A carriage's neck travels along a slot 16 mm high in the side of a stage. A thin strip must close the slot before and behind it.

- Above and below the slot lies a magnet, 5 mm wide, flush with the cover. The strip must cling to both.
- It is clamped at 274.5 mm from mid-length at the motor end and 272.5 mm at the far end. Each clamp is 6 mm wide, with M3 screws 30 mm apart across the strip.
- The carriage lifts it 7.5 mm over a ramp: 16° slopes, crest corners 71 mm either side of the carriage's middle, all bends 75 mm in radius.
- A new strip is pushed through this passage by hand.
- It bends at every pass, for years.
- Show it fitted, with the carriage's middle 20 mm from mid-length, towards the motor.
- 600 a year.

The strip is 26 mm wide: the slot's 16 and both magnets. That also fits between the clamp screws, which leave 27 mm, so it needs no holes where cracks could start.

Stainless steel is usually a poor magnet material, but type 301 rolled hard is magnetic, springy and resists rust. Thickness is a matter of bending. At 0.15 mm and 75 mm radius the stress is 190,000 × 0.15 / 150 = 190 MPa; 0.3 mm would double it on every pass.

It is cropped from slit coil with rounded edges. The corners are clipped by 3 mm so that a new strip finds its way through the passage. Its ends reach the outer edges of both clamps, 553 mm apart in a straight line.

The wave over the ramp is elastic. The strip is made flat.

CAD program (CadQuery, mm):

```python
"""Seal strip. As it lies when fitted: the wave is elastic, and travels with the carriage. Its ends slide under the clamps, between their screws."""

from math import radians, tan
import cadquery as cq

LENGTH, SIDE = 536, 124.5  # between the caps; half the width
END = LENGTH / 2
MOTOR_CLAMP, FAR_CLAMP = 6.5, 4.5  # from the caps' inner faces to the strip clamps
STRIP_W = 26
STRIP_T, STRIP_POINT = 0.15, 3  # clipped corners lead a new strip through the carriage's passage
LIFT, RAMP_ANGLE, RAMP_R, CREST = 7.5, 16, 75, 71  # the strip's way over the carriage's ramp
RAMP_SLOPE = tan(radians(RAMP_ANGLE))
CLAMP_W = 6
CLAMP_X = (-END - MOTOR_CLAMP, END + FAR_CLAMP)
STRIP_X = (CLAMP_X[0] - CLAMP_W / 2, CLAMP_X[1] + CLAMP_W / 2)
CARRIAGE_X = -20


def mirrored(half):
    return half + [(-u, v) for u, v in reversed(half)]


def strip_way(out, x=0):
    """The four bends that lead the strip over the carriage's ramp, at a distance outside its inner face."""
    half = [(-CREST - LIFT / RAMP_SLOPE, SIDE + out), (-CREST, SIDE + LIFT + out)]
    return [(x + u, v) for u, v in mirrored(half)]


inner, outer = ([(STRIP_X[0], SIDE + t), *strip_way(t, CARRIAGE_X), (STRIP_X[1], SIDE + t)] for t in (0, STRIP_T))
profile = (
    cq.Sketch()
    .polygon(inner + outer[::-1] + inner[:1])
    .vertices("not (<X or >X)")
    .fillet(RAMP_R)
    .reset()
)
strip = (
    cq.Workplane("XY", origin=(0, 0, -STRIP_W / 2))
    .placeSketch(profile)
    .extrude(STRIP_W)
    .edges("|Y")
    .chamfer(STRIP_POINT)
)

result = strip
```
